This plate ties an air cylinder's rod to two guide rods, so that the suction cup in front cannot turn.

Zero is the cylinder's front face, 47.6 mm square, with the rod drawn back. The 15.9 mm rod ends at 9 mm. Its last 7 mm has two flats 14 mm apart, facing the guides. A hollow screw with an 11.96 mm pilot and a 17 mm hexagon clamps the plate to the rod's end with 4.5 kN.

The guides are 7.95 mm rods on one diagonal of a 34 mm square, their ends at 4 mm, each tapped for an M5 × 12 cap screw. On the other diagonal the machine's M6 screws, with 12 mm washers, stand up from the front face and must stay clear. The machine's guard covers the space between plate and cylinder.

Thrust 603 N, twist 1 N m. Keep it light. 2,000 a year.

It is milled from 6061-T6 in two set-ups and clear anodised: light, and strong enough for the rod end's 39 mm² contact, about 115 MPa under the clamp.

The plate is 10 mm thick and starts 2 mm off the cylinder. That gap can crush a finger as the rod draws back, so the cylinder must run only with the machine's guard in place. A pocket 14.3 mm wide and 7 mm deep keys the rod's flats. The 3 mm web in front, with a 12.5 mm hole, is what the screw clamps. The pocket's 0.3 mm of play lets the guides set the plate's angle before clamping.

Two corners of the 46 mm outline are cut off, 6.7 mm from the M6 centres, which clears the washers. The other two are ears stepped down to 5.5 mm, so the M5 screws reach 8.5 mm into the guides.

Pocket and guide recesses, 8.1 mm across and 2 mm deep, are cut in one set-up, so their spacing holds.

CAD program (OpenSCAD, mm):

```openscad
// Tool plate. z = 0 is the face toward the cup.

$fn = 96;

HOLE_PITCH = 34;
GUIDE_AT = [[HOLE_PITCH / 2, HOLE_PITCH / 2], [-HOLE_PITCH / 2, -HOLE_PITCH / 2]];
FLAT_L = 7;
FLAT_TURN = 45;
PLATE_T = 10;
PLATE_HALF = 23;
PLATE_FLAT = 1.5;
PLATE_R = 6;
EAR_T = 5.5;
EAR_FROM = 9;
EAR_ROOT_R = 7;
SCREW_HOLE = 5.3;
// the pocket keys the plate to the cup rod's flats, and lets the guides place it
PLATE_HOLE = 12.5;
POCKET_W = 14.3;
POCKET_L = 18;
POCKET_R = 3.5;
PLATE_WEB = PLATE_T - FLAT_L;
RECESS_D = 8.1;
RECESS_L = 2;
eps = 0.01;

module round_corners(r) {
    offset(r = r) offset(delta = -r) children();
}

// Two ears carry the guide rods; the other two corners are cut away to clear an M6 mounting screw and its washer.
module plate_outline() {
    ear = [[-PLATE_HALF, PLATE_FLAT], [-PLATE_HALF, -PLATE_HALF], [PLATE_FLAT, -PLATE_HALF]];
    polygon(concat(ear, [for (p = ear) -p]));
}

module ear_cuts() {
    for (way = [1, -1])
        translate([way * (EAR_FROM + PLATE_HALF), way * (EAR_FROM + PLATE_HALF), -eps])
            linear_extrude(PLATE_T - EAR_T + eps)
                round_corners(EAR_ROOT_R)
                    square(2 * PLATE_HALF, center = true);
}

module pocket() {
    translate([0, 0, PLATE_WEB])
        rotate(FLAT_TURN)
            linear_extrude(FLAT_L + eps)
                round_corners(POCKET_R)
                    square([POCKET_W, POCKET_L], center = true);
}

module guide_hole() {
    translate([0, 0, -eps])
        cylinder(d = SCREW_HOLE, h = PLATE_T + 2 * eps);
    translate([0, 0, PLATE_T - RECESS_L])
        cylinder(d = RECESS_D, h = RECESS_L + eps);
}

module plate() {
    difference() {
        linear_extrude(PLATE_T)
            round_corners(PLATE_R)
                plate_outline();
        ear_cuts();
        pocket();
        translate([0, 0, -eps])
            cylinder(d = PLATE_HOLE, h = PLATE_T + 2 * eps);
        for (p = GUIDE_AT)
            translate(p) guide_hole();
    }
}

plate();
```
